We need the top half of a toy quadcopter's airframe, 50,000 a year. It holds four rotor bearings and closes the gear housings. Datum: body centre on the seam, z up, mm; rotor axes at x, y = ±78; "in" and "out" run along the diagonals.

- Lower frame: body x −49 to 54, 40.6 wide, arms tapering from 19 to 11 wide; its lip stands 1.35 inside the outline, 0.8 high. Screws, 1.7 x 6 from below, 38 (1.5 toward the y axis) and 82 from centre.
- Gear housings, from each rotor axis: 13 out to 27 in, 26 wide; screws 9.3 in, ±8.2 beside.
- Bearing: 4 across, 3 long, flange 5 x 0.6, thrust face z 7.0; lift 0.5 N.
- Wheel: 17.6 across up to z 1.5; hub to z 6.8.
- Motor: 7 across, 10 in, top z −1.5; must not rise.
- Guard: 6.55 bore, base z 8.6; screw 8 out.
- Canopy: seats at z 7.5; screws x −27.3 and 29.3.

Deck, arms and four domes are one ABS moulding, so the bearings keep their places without joints between them. The general wall is 1.0 mm, and the part opens downward from a parting line at the rim.

Each dome rises to z 8.6 and carries a tower 6.4 mm across. The bearing is pressed into a 3.95 mm bore in it, which leaves 1.2 mm of wall. Its flange sits under the dome's ceiling, so lift pushes it home. The tower also centres the guard.

Two ribs per dome end 0.3 mm above the motor and stop it from climbing out, without clamping it.

The screw bosses are 3.5 mm across and reach 1.5 mm below the seam as spigots, so they take side load off the screws. Webs tie those beside the gear to the dome's wall.

Two windows in the deck, hidden by the canopy, save about 1 g. Slanted vents pierce the arms.

A strut on the deck, 3 mm across, stands under the canopy's crown. It narrows from 3.0 mm at the deck to 2.86 mm at the top, so that the upper half of the mould releases it. With its draft the other way it would widen to 3.14 mm at its top, and be held fast there.

The part in CadQuery (millimetres):

```python
"""Upper frame. Deck, tail, the tops of the four arms and the pod domes."""

import math
import cadquery as cq

ROTOR = 78  # each rotor from the middle, in x and in y
REACH = ROTOR * math.sqrt(2)
CORNERS = [45, 135, 225, 315]  # direction of each arm
WALL = 1.0
DRAFT = 1.0
BODY_ROWS = [(-49, 19.5, 17.2, 2.4), (-12, 20.3, 17.5, 2.4), (8, 19.5, 15.8, 2.5), (26, 16.3, 14.2, 2.7), (54, 13.2, 13, 2.8)]
NOSE, TAIL = 24, 14  # length of the round ends
ARM_ROWS = [(14.5, -11, 12, 7.2, 2.6), (25, -10.5, 11.2, 7.2, 2.6), (35, -8, 10.7, 7, 2.6), (45, -5.5, 10, 6.4, 2.5),
            (55, -4.5, 8.3, 5.4, 2.5), (66, -5, 5.8, 4.8, 2.5), (77, -6, 4.4, 4.8, 2.5), (86, -5.4, 5.2, 4.8, 2.5), (94, -5.4, 5.4, 4.8, 2.5)]
ARM_VENTS = [(48.5, 3.2), (54.5, 2.7)]
ARM_VENT = (7, 1.2, 65)  # length, width, slant
FIN = [(28, -4), (28, -12.5), (44, -8), (44.5, -3)]  # behind each rear arm
FIN_HEIGHT = 2.2
ARM_SCREWS = [(38, 1.5), (82, 0)]  # the outer one is the pod cover's third
DECK = 7.5
DECK_LINE = [(-65, 2.5), (-44, 2.5), (-31, DECK), (33, DECK), (39, 10), (41.5, 16), (42, 22)]
CANOPY_SCREWS = [(-27.3, 0), (29.3, 0)]  # reached through the open ends of the battery bay
DECK_WINDOWS = [(-13, 17, 28), (13, 21, 25)]  # x, length, width
STRUT = (-1, 3, 15.3)  # under the canopy's crown: x, diameter, top
POD_OUTLINE = [(13, 0), (11.3, 6.4), (6.4, 11.3), (0, 12.9), (-7, 12.1), (-14, 9.7), (-20, 6.8), (-25, 3.6), (-27, 0)]
POD_CROWN = [(5.5, 0), (4.9, 2.6), (2.9, 4.7), (0, 5.5), (-2.5, 5), (-4.5, 3.9), (-6, 2.6), (-7, 1.3), (-7.3, 0)]
POD_HEIGHT = 8.6
POD_SLOPES = (8, 80)  # where its side begins and ends on a quarter ellipse
POD_VENTS = [(-15.5, 5.5), (-12.5, 7)]  # x, length
POD_VENT_WIDTH = 1.2
POD_JOINT = -23  # where the pod cover meets the lower frame
POD_COLLAR = (3.5, 5.8, 5.5)  # the step at which the dome begins: length, half width, height
POD_SCREWS = [(-9.3, 8.2), (-9.3, -8.2)]
TOWER_D, TOWER_TOP = 6.4, 12
SCREW_LENGTH = 6
PILOT = 1.35
CLEARANCE = 2.0
BOSS_D = 3.5
POST_D = 5.5
ROOT_PILOT_END = 5.6
SPIGOT = 1.0
SPIGOT_PLAY = 0.15
FRAME_SPIGOT = 1.5
SCREW_SEAT = -FRAME_SPIGOT - WALL
PILOT_END = SCREW_SEAT + SCREW_LENGTH + 0.5
MODULE = 0.3
PINION_TEETH = 9
GEAR_TEETH = 57
CENTRES = MODULE * (PINION_TEETH + GEAR_TEETH) / 2 + 0.05
MOTOR_TOP, MOTOR_PLAY = -1.5, 0.3  # the motor stands on a ledge in its well, under two ribs of the upper frame
KEEPER_X, KEEPER_Y = (-CENTRES - 0.7, -CENTRES + 0.4), (2.5, 5)
PRESS = 0.05
BUSH_BORE = 2.5
BUSH_D = 4
BUSH_LENGTH = 3
BUSH_FLANGE = 0.6
UPPER_BUSH = POD_HEIGHT - WALL - BUSH_FLANGE
GUARD_SCREW = 8
GUARD_SEAT = POD_HEIGHT + 1.2


def polar(r, angle):
    return r * math.cos(math.radians(angle)), r * math.sin(math.radians(angle))


def turned(profile):
    """A solid of revolution about z, from corners (radius, z)."""
    return cq.Workplane("XZ").polyline(profile).close().revolve(360, (0, 0, 0), (0, 1, 0))


def pin(d, start, end, draft=DRAFT):
    """A pin or hole along z: d across at start, and narrower by its draft toward end."""
    small = d / 2 - abs(end - start) * math.tan(math.radians(draft))
    return turned([(0, start), (d / 2, start), (small, end), (0, end)])


def lead_in(d, mouth, size):
    """The chamfer at the mouth of a hole that runs up."""
    return pin(d + 2 * size + 0.2, mouth - 0.1, mouth + size + 0.1, 45)


def block(xs, ys, start, end, draft=DRAFT):
    """A rib, box or pocket along z: xs and ys are its edges at start, and it narrows by its draft toward end."""
    less = abs(end - start) * math.tan(math.radians(draft))
    length, width = abs(xs[1] - xs[0]), abs(ys[1] - ys[0])
    return (
        cq.Workplane("XY", origin=(sum(xs) / 2, sum(ys) / 2, start))
        .rect(length, width)
        .workplane(offset=end - start)
        .rect(length - 2 * less, width - 2 * less)
        .loft(ruled=True)
    )


def placed(tool, places):
    """Copies of a tool at points (x, y) or locations."""
    return cq.Workplane("XY").pushPoints(places).eachpoint(lambda place: tool.val().moved(place), True)


def lengths(points):
    """The distance along a line of points, up to each of them."""
    run = [0]
    for a, b in zip(points, points[1:]):
        run.append(run[-1] + (b - a).Length)
    return run


def arch(x, y0, y1, base, top, n):
    """A section across x from the edges y0 and y1 at base to its crown at top; n: 2 an ellipse, 3 full. Its sides lean in for draft."""
    y, half, high = (y0 + y1) / 2, (y1 - y0) / 2, top - base
    lean = min(0.04 * abs(high), 0.6 * half)
    turns = [k * math.pi / 400 for k in range(401)]
    rise = [abs(math.sin(t)) ** (2 / n) if 0 < k < 400 else 0 for k, t in enumerate(turns)]
    fine = [cq.Vector(x, y + (half - lean * r) * math.copysign(abs(math.cos(t)) ** (2 / n), math.cos(t)), base + high * r) for t, r in zip(turns, rise)]
    run = lengths(fine)
    points = [fine[0]]
    for k in range(1, 12):
        s = run[-1] * k / 12
        i = sum(r <= s for r in run) - 1
        points.append(fine[i] + (fine[i + 1] - fine[i]) * ((s - run[i]) / (run[i + 1] - run[i])))
    points.append(fine[-1])
    ways = [cq.Vector(0, -lean, way * high).normalized() * (run[-1] / 12) for way in (1, -1)]
    return cq.Wire.assembleEdges([
        cq.Edge.makeSpline(points, tangents=ways, parameters=list(range(13)), scale=False),
        cq.Edge.makeLine(points[-1], points[0]),
    ])


def even(rows, count):
    """Rows at even steps, on curves that pass through the given ones without overshooting them."""
    steps = [math.hypot(b[0] - a[0], max(abs(v - u) for u, v in zip(a[1:4], b[1:4]))) for a, b in zip(rows, rows[1:])]
    rates = [[(v - u) / h for u, v in zip(a, b)] for a, b, h in zip(rows, rows[1:], steps)]
    slopes = [rates[0], *([2 * p * q / (p + q) if p * q > 0 else 0 for p, q in zip(a, b)] for a, b in zip(rates, rates[1:])), rates[-1]]
    out = []
    for i in range(count):
        s, k = i * sum(steps) / (count - 1), 0
        while k < len(steps) - 1 and s > steps[k]:
            s, k = s - steps[k], k + 1
        t, h = s / steps[k], steps[k]
        out.append([(1 + 2 * t) * (1 - t) ** 2 * a + t * (1 - t) ** 2 * h * p + t * t * (3 - 2 * t) * b + t * t * (t - 1) * h * q
                    for a, b, p, q in zip(rows[k], rows[k + 1], slopes[k], slopes[k + 1])])
    return out


def half_body(rows, wall, count, ends=None):
    """A smooth solid along x through rows (x, y0, y1, height, fullness), less wall all round; a room reaches past the rim."""
    rows = [(x, y0 + wall, y1 - wall, high - wall, n) for x, y0, y1, high, n in rows]
    if ends:
        def dome(row, way, length):
            x, y0, y1, high, n = row
            return [(x + way * (wall + (length - wall) * (1 - math.sqrt(1 - f * f))), y0 * f, y1 * f, high * f, n)
                    for f in (0.12, 0.2, 0.3, 0.4, 0.5, 0.6, 0.7, 0.8, 0.87, 0.93, 0.97, 0.99, 1)]
        rows = dome(rows[0], 1, ends[0]) + rows[1:-1] + dome(rows[-1], -1, ends[1])[::-1]
    return cq.Solid.makeLoft([arch(x, y0, y1, -wall, high, n) for x, y0, y1, high, n in even(rows, count)])


def whole(half):
    """Both sides of an outline that is symmetric about x."""
    return [cq.Vector(x, -y) for x, y in half[:0:-1]] + [cq.Vector(x, y) for x, y in half[:-1]]


def inset(points, by):
    """An anticlockwise outline moved inward."""
    ways = [((p - a).normalized() + (b - p).normalized()).normalized() for a, p, b in zip(points[-1:] + points, points, points[1:] + points[:1])]
    return [p + cq.Vector(-w.y, w.x) * by for p, w in zip(points, ways)]


def stack(levels):
    """A smooth solid through level outlines (z, points), which have the same number of points."""
    first = levels[0][1]
    run = lengths(first + first[:1])

    def ring(z, points):
        spots = [cq.Vector(p.x, p.y, z) for p in points]
        return cq.Wire.assembleEdges([cq.Edge.makeSpline(spots, periodic=True, parameters=run)])
    return cq.Solid.makeLoft([ring(*level) for level in levels])


PODS = [cq.Location((*polar(REACH, a), 0), (0, 0, a)) for a in CORNERS]
ARM_SIDES = [1, -1, 1, -1]  # neighbouring arms are mirror images


def on_arm(k, along, beside):
    """A place on arm k, from its distance along the diagonal and beside it."""
    (x, y), side = polar(1, CORNERS[k]), ARM_SIDES[k] * beside
    return along * x - side * y, along * y + side * x


ROOT_SCREWS, LAP_SCREWS = [[on_arm(k, *at) for k in range(4)] for at in ARM_SCREWS]
COVER_SCREWS = [on_arm(k, REACH + x, y) for k in range(4) for x, y in POD_SCREWS]


def body_skin(wall=0):
    rows = [(x, -half, half, high, n) for x, half, high, n in BODY_ROWS]
    return half_body(rows, wall, 36, (NOSE, TAIL))


def arm_skins(wall=0):
    arm = half_body(ARM_ROWS, wall, 17)
    return [(arm if hand > 0 else arm.mirror("XZ")).rotate(cq.Vector(0, 0, 0), cq.Vector(0, 0, 1), a) for a, hand in zip(CORNERS, ARM_SIDES)]


def pod_skin(wall=0):
    """The dome of a pod."""
    edge, crown = inset(whole(POD_OUTLINE), wall * 1.05), inset(whole(POD_CROWN), wall * 0.2)
    base, top = -wall / 4, POD_HEIGHT - wall
    curve = [polar(1, POD_SLOPES[0] + (POD_SLOPES[1] - POD_SLOPES[0]) * k / 9) for k in range(10)]
    shares = [[(v - a) / (b - a) for v, a, b in zip(p, curve[0], curve[-1])] for p in curve]
    return stack([(base + (top - base) * up, [a + (b - a) * way for a, b in zip(edge, crown)]) for way, up in shares])


def above_deck(lift):
    """The canopy's side of the deck line, which is moved by lift."""
    line = [cq.Vector(x, z) for x, z in DECK_LINE]
    normals = [cq.Vector(a.y - b.y, b.x - a.x).normalized() for a, b in zip(line, line[1:])]
    mitres = [(a + b) * (1 / (1 + a.dot(b))) for a, b in zip(normals[:1] + normals, normals + normals[-1:])]
    moved = [(p.x + m.x * lift, p.y + m.y * lift) for p, m in zip(line, mitres)]
    bends = [0, 10, 10, 6, 3, 0, 0]
    space = (
        cq.Workplane("XZ", origin=(0, 35, 0))
        .polyline(moved + [(moved[-1][0], 45), (moved[0][0], 45)])
        .close()
        .extrude(70)
    )
    for (x, z), radius in zip(moved, bends):
        if radius:
            space = space.edges(cq.selectors.NearestToPointSelector((x, 0, z))).fillet(radius)
    return space


def upper_skin(wall=0):
    skin = cq.Workplane(obj=body_skin(wall)).cut(above_deck(-wall))
    dome = pod_skin(wall)
    for arm, pod in zip(arm_skins(wall), PODS):
        skin = skin.union(cq.Workplane(obj=arm)).union(cq.Workplane(obj=dome.moved(pod)))
    return skin


room = upper_skin(WALL).cut(placed(pin(BOSS_D, 0, 8, -DRAFT), ROOT_SCREWS + LAP_SCREWS + COVER_SCREWS))
for x, y in POD_SCREWS:  # webs tie these bosses to the wall
    room = room.cut(placed(block((x - 0.6, x + 0.6), (y, y * 1.5), -2, 8, -DRAFT), PODS))
for side in (1, -1):  # ribs over the motor
    room = room.cut(placed(block(KEEPER_X, (side * KEEPER_Y[0], side * POD_SCREWS[0][1]), 0, POD_HEIGHT, -DRAFT / 2), PODS))
guard_boss = pin(BOSS_D, GUARD_SEAT - SCREW_LENGTH - 1.5, POD_HEIGHT, -DRAFT)
room = room.cut(placed(guard_boss.translate((GUARD_SCREW, 0, 0)), PODS))

frame = upper_skin()
for k in (0, 3):
    frame = frame.union(cq.Workplane("XY").polyline([on_arm(k, *p) for p in FIN]).close().extrude(FIN_HEIGHT))
length, half, high = POD_COLLAR
collar = cq.Face.makeFromWires(arch(POD_JOINT, -half, half, 0, high, ARM_ROWS[-1][-1]))
frame = (
    frame.union(placed(cq.Workplane(obj=cq.Solid.extrudeLinear(collar, cq.Vector(length, 0, 0))), PODS))
    .union(placed(pin(TOWER_D, POD_HEIGHT - 0.5, TOWER_TOP), PODS))
    .union(placed(pin(BOSS_D + 1.2, 4.5, POD_HEIGHT, 3).translate((GUARD_SCREW, 0, 0)), PODS))
    .cut(room)
)

spigot = turned([(0, -FRAME_SPIGOT), (BOSS_D / 2 - 0.3, -FRAME_SPIGOT), (BOSS_D / 2, 0.3 - FRAME_SPIGOT), (BOSS_D / 2, 0), (0, 0)])
frame = frame.union(placed(spigot, ROOT_SCREWS + LAP_SCREWS + COVER_SCREWS))
for places, end in ((ROOT_SCREWS, ROOT_PILOT_END), (LAP_SCREWS + COVER_SCREWS, PILOT_END)):
    frame = frame.cut(placed(pin(PILOT + 0.05, -FRAME_SPIGOT, end, 0.6), places))

for side in (1, -1):
    frame = frame.union(placed(block(KEEPER_X, [side * y for y in KEEPER_Y], 0, MOTOR_TOP + MOTOR_PLAY, DRAFT / 2), PODS))
guard_pilot = pin(PILOT + 0.05, POD_HEIGHT, GUARD_SEAT - SCREW_LENGTH - 0.5, 0.6)
frame = (
    frame.cut(placed(pin(BUSH_D - PRESS, UPPER_BUSH, UPPER_BUSH + BUSH_LENGTH + 0.4, 0), PODS))
    .cut(placed(lead_in(BUSH_D - PRESS, UPPER_BUSH + BUSH_FLANGE, 0.2), PODS))
    .cut(placed(pin(BUSH_BORE + 0.6, UPPER_BUSH, TOWER_TOP, 0), PODS))
    .cut(placed(guard_pilot.translate((GUARD_SCREW, 0, 0)), PODS))
)

vents = cq.Workplane("XY", origin=(0, 0, 1))
for k, a in enumerate(CORNERS):
    vents = vents.pushPoints([on_arm(k, *at) for at in ARM_VENTS]).slot2D(*ARM_VENT[:2], a + ARM_SIDES[k] * ARM_VENT[2])
    for x, length in POD_VENTS:
        vents = vents.pushPoints([on_arm(k, REACH + x, 0)]).slot2D(length, POD_VENT_WIDTH, a + 90)
frame = frame.cut(vents.extrude(POD_HEIGHT))
for x, length, width in DECK_WINDOWS:
    frame = frame.cut(cq.Workplane("XY", origin=(x, 0, 1)).rect(length, width).extrude(POD_HEIGHT).edges("|Z").fillet(4))

frame = (
    frame.union(placed(pin(POST_D, DECK - 0.3, DECK + SPIGOT), CANOPY_SCREWS))
    .cut(placed(pin(BOSS_D + SPIGOT_PLAY + 0.1, DECK, DECK + SPIGOT, 0), CANOPY_SCREWS))
    .cut(placed(pin(CLEARANCE, DECK - WALL, DECK, 0), CANOPY_SCREWS))
    .union(pin(STRUT[1], DECK, STRUT[2], DRAFT / 2).translate((STRUT[0], 0, 0)))  # narrower upward, for the mould's upper half
)

result = frame
```
